A free-running wheel at each end of a small crane bridge needs an axle standing out from a 1.5 mm steel end plate, through a 4 mm hole. The wheel is acetal, 18.5 mm long with a 6.2 mm bore; measured from the plate's outer face it runs between 2.5 and 21 mm, with 0.2 mm of play at each side, and it must come off outward for service. Its rail presses with up to 35 N, if the crane's claw snags, at 9.5 mm from the plate and a drive belt pulls with up to 10 N at 17.5 mm, at about 90 rpm, indoors and dry. The cabinet wall is 41.5 mm from the plate, and 6,000 axles are needed a year.

The axle can't turn or loosen in thin sheet, so it is riveted: a 4 mm tail goes through the plate and is headed over to 5.6 mm behind it. That asks for a ductile steel, C10C, turned from bar in one set-up and nickel-plated.

A 10 mm shoulder, 2.3 mm long, seats on the plate and spaces the wheel. With both loads added, the moment at the plate is 35 × 9.5 + 10 × 17.5 = 508 N mm. The shoulder bears 5 mm from the axis, so the tail is pulled with 102 N, about 8 MPa. The 6 mm journal sees about 19 MPa at its root.

The journal runs 18.9 mm to a groove for a 4 mm E-clip, which gives the 0.2 mm of play at each side and, once pulled, frees the wheel to slide outward. Beyond the groove's start, 1.5 mm of tip backs the clip.

The cabinet sets that length. With a 2.3 mm tip the axle would end 23.5 mm from the plate, so the 18.5 mm wheel would need 42 mm to come off, and the wall leaves 41.5 mm: it would stick by 0.5 mm. With 1.5 mm the axle ends at 22.7 mm and the wheel needs 41.2 mm, so it clears the wall by 0.3 mm. The short tip has 0.75 mm of steel beyond the groove, which is short for a fully loaded E-clip, but this one only keeps the wheel on: even 35 N along the axle would shear that steel at just 4 MPa.

The part in OpenSCAD (millimetres):

```openscad
// Stub axle.

$fn = 96;

PLATE = 1.5;
END_PLAY = 0.2;
SHAFT_D = 6;
BIG_CLIP = [4, 9, 0.7];
GROOVE_PLAY = 0.05;
SHAFT_TIP = 1.5;  // short, so that the wheel comes off before it meets the cabinet wall
EDGE_BREAK = 0.3;
WHEEL_GAP = 2.5;
WHEEL_W = 18.5;
STUB_TAIL = 4;
STUB_HEAD = [5.6, 0.9];
STUB_SHOULDER = 10;

// The section of an E-clip's groove, from a height upward.
module clip_groove(clip, at, shaft) {
    translate([clip[0] / 2, at])
        square([shaft - clip[0] / 2, clip[2] + GROOVE_PLAY]);
}

// The section of a tail that is riveted into 1.5 mm sheet, whose face is z = 0.
function riveted_tail(tail, head) = [
    [0, -PLATE - head[1]],
    [tail / 2, -PLATE - head[1]],
    [head[0] / 2, -PLATE - 0.3],
    [head[0] / 2, -PLATE],
    [tail / 2, -PLATE],
    [tail / 2, 0]
];

// A riveted axle with a groove for its clip.
module stud(tail, head, shoulder_d, shoulder_l, journal_d, journal_l, clip, tip) {
    top = shoulder_l + journal_l + tip;
    r = journal_d / 2;
    rotate_extrude()
        difference() {
            polygon(concat(riveted_tail(tail, head), [
                [shoulder_d / 2, 0],
                [shoulder_d / 2, shoulder_l],
                [r, shoulder_l],
                [r, top - EDGE_BREAK],
                [r - EDGE_BREAK, top],
                [0, top]
            ]));
            clip_groove(clip, shoulder_l + journal_l, journal_d);
        }
}

stud(STUB_TAIL, STUB_HEAD, STUB_SHOULDER, WHEEL_GAP - END_PLAY,
     SHAFT_D, WHEEL_W + 2 * END_PLAY, BIG_CLIP, SHAFT_TIP);
```
